- Joins a servo carrier upright to a flat face in a small robot, at the shoulders and in the upper arms.
- Datum: centre of the flat face's bolt pattern. The carrier's mounting face stands upright, 13.5 mm to one side of it, with the carrier above the datum.
- Both patterns: 8 mm bore, four M3 holes on a 14 mm circle.
- The carrier ends 18.5 mm below its own pattern. It must clear the screw ends on the flat face, which stand up to 3 mm above this part.
- Load at the shoulder: 0.5 N m bending the upright with the arm held out and loaded; 2.2 N m if the arm pushes until its servo stalls.
- 8,000 a year; indoors.

Two faces at a right angle need one bend. In 2 mm sheet the short leg's pattern lies 15.5 mm from the outer corner: the 13.5 mm offset plus the sheet. The upright's pattern is 24.5 mm up, which is the carrier's 18.5 mm, the 2 mm sheet, 3 mm of screw end and 1 mm to spare. Any taller only adds flex.

Both legs are 25 mm wide and end in a half round about their patterns. The material is 5052-H32, stamped and bent in a progressive die.

At the screw hole nearest the bend 21.8 mm of width is left, a section modulus of 14.5 mm³. The loaded arm gives 500 / 14.5 = 34 MPa. A stalled push gives about 150 MPa, almost the yield of some 160 MPa. I accept that: the bracket may bend in a hard push, and it is cheap to replace.

CAD program (build123d, mm):

```python
"""L bracket. The outer corner lies on the x axis; the long leg rises, the short one points to +y. The brief's datum is at (0, 15.5, 0)."""

from math import cos, radians, sin
from build123d import *

T = 2
BEND_R = 2  # one thickness, so that 5052-H32 bends without cracks
BEND_OUT = BEND_R + T
STRAP = 25  # width of both legs
BORE = 8
BOLT_CIRCLE = 14
M3_HOLE = 3.2
L_LONG = 24.5
L_SHORT = 15.5


def ring(x, y, d=M3_HOLE, start=0):
    return [(x + BOLT_CIRCLE / 2 * cos(radians(a)), y + BOLT_CIRCLE / 2 * sin(radians(a)), d) for a in range(start, start + 360, 90)]


def pattern(x, y, start=0, bore=BORE):
    return [(x, y, bore), *ring(x, y, start=start)]


def holes(spots, plane=Plane.XY):
    with BuildSketch(plane) as sketch:
        for x, y, d in spots:
            with Locations((x, y)):
                Circle(d / 2)
    return sketch.sketch


def round_leg(reach, plane):
    """The outline of a leg that ends in a half round about its pattern."""
    with BuildSketch(plane) as sketch:
        Rectangle(STRAP, reach, align=(Align.CENTER, Align.MIN))
        with Locations((0, reach)):
            Circle(STRAP / 2)
    return sketch.sketch


def bent_angle(y, z, reach_y, height):
    """Section across x of a sheet bent up: its outer corner at (y, z), its foot reach_y long (either way)."""
    inward = 1 if reach_y > 0 else -1
    with BuildSketch(Plane.YZ) as sketch:
        with BuildLine():
            FilletPolyline((y + reach_y, z), (y, z), (y, z + height), radius=BEND_OUT)
            FilletPolyline((y + reach_y, z + T), (y + inward * T, z + T), (y + inward * T, z + height), radius=BEND_R)
            Line((y + reach_y, z), (y + reach_y, z + T))
            Line((y, z + height), (y + inward * T, z + height))
        make_face()
    return sketch.sketch


with BuildPart() as bracket:
    extrude(bent_angle(0, 0, L_SHORT + STRAP, L_LONG + STRAP), amount=STRAP, both=True)
    extrude(round_leg(L_LONG, Plane.XZ), amount=2 * STRAP, both=True, mode=Mode.INTERSECT)
    extrude(round_leg(L_SHORT, Plane.XY), amount=2 * STRAP, mode=Mode.INTERSECT)
    extrude(holes(pattern(0, L_LONG), Plane.XZ), amount=-T, mode=Mode.SUBTRACT)
    extrude(holes(pattern(0, L_SHORT)), amount=T, mode=Mode.SUBTRACT)

result = bracket.part
```
